- A bolted, sealed end for a welded water tee.
- Datum: the seal face.
- Behind it, a stainless pipe, 57 x 3.5 mm, ends 11.5 mm from the face, and is welded on from the back.
- In front, it meets a flat, ungrooved flange, 100 mm square, with four 13.5 mm holes on a 100 mm circle at the corners. M12 bolts pull 16.7 kN each.
- The seal is a stock O-ring, 60 x 3.55 mm, in nitrile rubber. It must stay in place while the joint is put together with the face upright.
- Water at 7 bar, 10.5 bar on test; 0 to 80 °C.
- The joint is opened at overhauls.
- 360 a year.

Welding will pull this plate out of flat, so the seal face comes last. The plate is sawn from 304 flat bar, drilled, and given its weld socket: 57.4 mm bore and 8 mm deep, with the floor 1.5 mm beyond the pipe's end so the weld can shrink. Only after welding are the raised face and groove milled.

The raised face is 80 mm in diameter and 2 mm high, in front of a plate 100 mm square and 16 mm thick. It closes metal to metal, so bolt torque can't overcrush the rubber.

The groove is 2.7 mm deep, which squeezes the cord by 0.85 / 3.55 = 24%. At 5 mm wide it is 73% full, with room for swelling. Its outside is 66.2 mm against the ring's 67.1 mm, so the ring grips and doesn't drop out of an upright face. The through bore is 50 mm, like the pipe's.

CAD program (FreeCAD, mm):

```python
"""Tee flange."""

import math

import FreeCAD as App
import Part
from FreeCAD import Vector

LEAD_IN = 0.8
PIPE_D = 57
PIPE_WALL = 3.5
PIPE_BORE = PIPE_D - 2 * PIPE_WALL
FLANGE_W, FLANGE_T = 100, 16
BOLT_CIRCLE = 100
RAISED_D, RAISED_H = 80, 2
PIPE_SOCKET_D, PIPE_SOCKET_L = PIPE_D + 0.4, 8
GROOVE_D, GROOVE_W, GROOVE_DEEP = 66.2, 5, 2.7  # ISO 3601 face groove; the ring is 1.4% larger, and so stays in it
HOLE_M12 = 13.5


def square_plate(thick, raised=0):
    """A four-bolt plate with its seal face on z = 0, looking down."""
    plate = Part.makeBox(FLANGE_W, FLANGE_W, thick, Vector(-FLANGE_W / 2, -FLANGE_W / 2, raised))
    level_edges = [e for e in plate.Edges if e.BoundBox.ZLength < 0.01]
    plate = plate.makeChamfer(LEAD_IN, level_edges)
    if raised:
        plate = plate.fuse(Part.makeCylinder(RAISED_D / 2, raised)).removeSplitter()
    holes = []
    for angle in (45, 135, 225, 315):
        x = BOLT_CIRCLE / 2 * math.cos(math.radians(angle))
        y = BOLT_CIRCLE / 2 * math.sin(math.radians(angle))
        holes.append(Part.makeCylinder(HOLE_M12 / 2, raised + thick + 2, Vector(x, y, -1)))
    return plate.cut(holes)


top = RAISED_H + FLANGE_T

flange = square_plate(FLANGE_T, RAISED_H)
flange = flange.cut(Part.makeCylinder(PIPE_BORE / 2, top + 2, Vector(0, 0, -1)))

socket = Part.makeCylinder(PIPE_SOCKET_D / 2, PIPE_SOCKET_L, Vector(0, 0, top - PIPE_SOCKET_L))
lead_in = Part.makeCone(PIPE_SOCKET_D / 2, PIPE_SOCKET_D / 2 + LEAD_IN, LEAD_IN, Vector(0, 0, top - LEAD_IN))
flange = flange.cut(socket).cut(lead_in)

groove = Part.makeCylinder(GROOVE_D / 2, GROOVE_DEEP).cut(
    Part.makeCylinder(GROOVE_D / 2 - GROOVE_W, GROOVE_DEEP)
)
flange = flange.cut(groove).removeSplitter()

result = flange
Part.show(result)
```
